- Carries torque from a steel lever into both cheeks of an aluminium finger link, and is the pivot on which they swing through 65°.
- Positions along the axis, from the outer face of the first cheek: cheeks at 0 to 5.1 and 33.5 to 38.6 mm; bronze bushes, 7.01 mm bore, at 5.3 to 8.8 and 29.8 to 33.3 mm.
- The lever is 4 mm thick. It starts at 25.5 mm on one finger and at 9.1 mm on the other; one pin must serve both.
- The eyes in lever and cheeks will be cut to suit this pin. No angular play is allowed.
- Torque up to 5.3 N m at motor stall; up to 350 N on a bush.
- Goes in from one side, after the link and lever are in place, and must not work out.
- Coolant mist. 1,200 a year.

Because the lever sits at a different place on each finger, the driving shape has to run the whole length. Two flats, 5 mm apart on a 6.97 mm round, do that with one milling set-up, and the remaining arcs still run in the bushes with 0.04 mm of play. Eyes cut 0.02 mm smaller take the pin as a press fit, so no angle is lost, provided that the pin doesn't cut them as it goes in. The turned chamfer at 38.6 mm doesn't prevent that: it ends at 6.17 mm across, outside the flats, and their square edge would shave the eyes and let in play. So each flat has a lead-in of its own at that end, 0.2 mm deep over a length of 0.5 mm.

A round bar of only 5 mm would see 216 MPa in torsion at 5.3 N m, so I use heat-treated 42CrMo4. The pin is turned, its flats milled, then ground and nickel plated against coolant. All sizes here are over the plating: for 0.01 mm of nickel a side, round and flats are ground 0.02 mm under size, or the press would double and the play halve.

An 8.4 mm head, 1.5 mm thick, stops it on the first cheek. Just past the second, at 38.6 mm, a groove 4 mm in diameter and 0.75 mm wide takes a standard clip. The end beyond the groove is reduced to 5.02 mm, and to 4.6 mm across the flats, so that it passes the 4.98 mm eyes freely.

The model, in OpenSCAD:

```openscad
// Drive pin. Two flats carry the torque from the lever into both cheeks of the link.

$fn = 96;

EDGE = 0.4;
PRESS = 0.01;
CHEEK_OUT = 19.3;
PIN_D = 5;
RUNNING = 0.03;
DRIVE_D = 7;
DRIVE_FLATS = 5;
LEAD_DEEP = 0.2;  // lead-in of each flat
LEAD_LONG = 0.5;
HEAD_D = 8.4;
HEAD = 1.5;
GROOVE_D = 4;
GROOVE = 0.75;
END = 2.2;  // from the grip to the tip
eps = 0.01;

grip = 2 * CHEEK_OUT;
flat = DRIVE_FLATS / 2;

// The head bears on z = 0.
module head() {
    translate([0, 0, -HEAD])
        cylinder(h = HEAD, d = HEAD_D);
}

// A clip sits past the grip.
module shank() {
    r = (DRIVE_D - RUNNING) / 2;
    tip = PIN_D / 2 + PRESS;
    rotate_extrude()
        polygon([
            [0, -eps],
            [r, -eps],
            [r, grip - EDGE],
            [r - EDGE, grip],
            [GROOVE_D / 2, grip],
            [GROOVE_D / 2, grip + GROOVE],
            [tip, grip + GROOVE],
            [tip, grip + END - EDGE],
            [tip - EDGE, grip + END],
            [0, grip + END]
        ]);
}

// The space between the flats.
module between_flats() {
    rotate([90, 0, 0])
        linear_extrude(height = 2 * DRIVE_D, center = true)
            // each flat's lead-in, and the end beyond it, which passes the eyes freely
            polygon([
                [-flat, -1],
                [flat, -1],
                [flat, grip - LEAD_LONG],
                [flat - LEAD_DEEP, grip],
                [flat - LEAD_DEEP, grip + 3],
                [-flat + LEAD_DEEP, grip + 3],
                [-flat + LEAD_DEEP, grip],
                [-flat, grip - LEAD_LONG]
            ]);
}

union() {
    head();
    intersection() {
        shank();
        between_flats();
    }
}
```
